- Pivot of a sheet-metal air duct that is swung up by hand through 97° and must stay where it is left.
- Fixed part: a square tube, 50 mm wide, with 3.1 mm holes through both sides.
- Moving part: the duct's two cheeks, 1 mm thick, outside the tube. At their 3.4 mm holes the outer faces are 56.0 mm apart, and they splay by 5.4°.
- Between tube and cheek on each side: a silicone washer, 3 x 9 mm and 2.5 mm thick when free. It has to be squeezed to about 2 mm to give the friction.
- The duct weighs about 0.1 kg. Warm air, 45 °C, blows past the middle of the part.
- Removable for service. 300 a year.

The pin has two jobs: to be the axis, and to hold the cheeks together against the washers. A 3 mm bright bar of 303 stainless fits the tube's holes with 0.1 mm of play and doesn't rust in the warm air.

A groove near each end takes an E-clip, so either end can be freed. The length between the clips matters most. The cheeks measure 56.0 mm, and their splay adds 0.3 mm each side under a clip of 6 mm diameter. I set 56.7 mm, which keeps the washers squeezed by about a fifth.

The grooves are 0.65 mm wide and 2.3 mm at the root. Squeezed silicone pushes with some 35 N, only 8 MPa there. The pin ends 2 mm beyond each grip face, 60.7 mm in all, and both ends are chamfered to enter the holes.

The part in CadQuery (millimetres):

```python
"""Duct pin."""

import cadquery as cq


def turned(points):
    """A profile of (radius, z), revolved about z."""
    return cq.Workplane("XZ").polyline(points).close().revolve(360, (0, 0), (0, 1))


CLIP2, PIN_D, PIN_GROOVE, PIN_END = (2.3, 6, 0.6), 3, 0.65, 2
DUCT_GRIP = 56.7
grip = DUCT_GRIP

r, root = PIN_D / 2, CLIP2[0] / 2
end = [(r, 0), (root, 0), (root, PIN_GROOVE), (r, PIN_GROOVE), (r, PIN_END - 0.3), (r - 0.3, PIN_END), (0, PIN_END)]

result = turned([(x, -grip - z) for x, z in end[::-1]] + end)
```
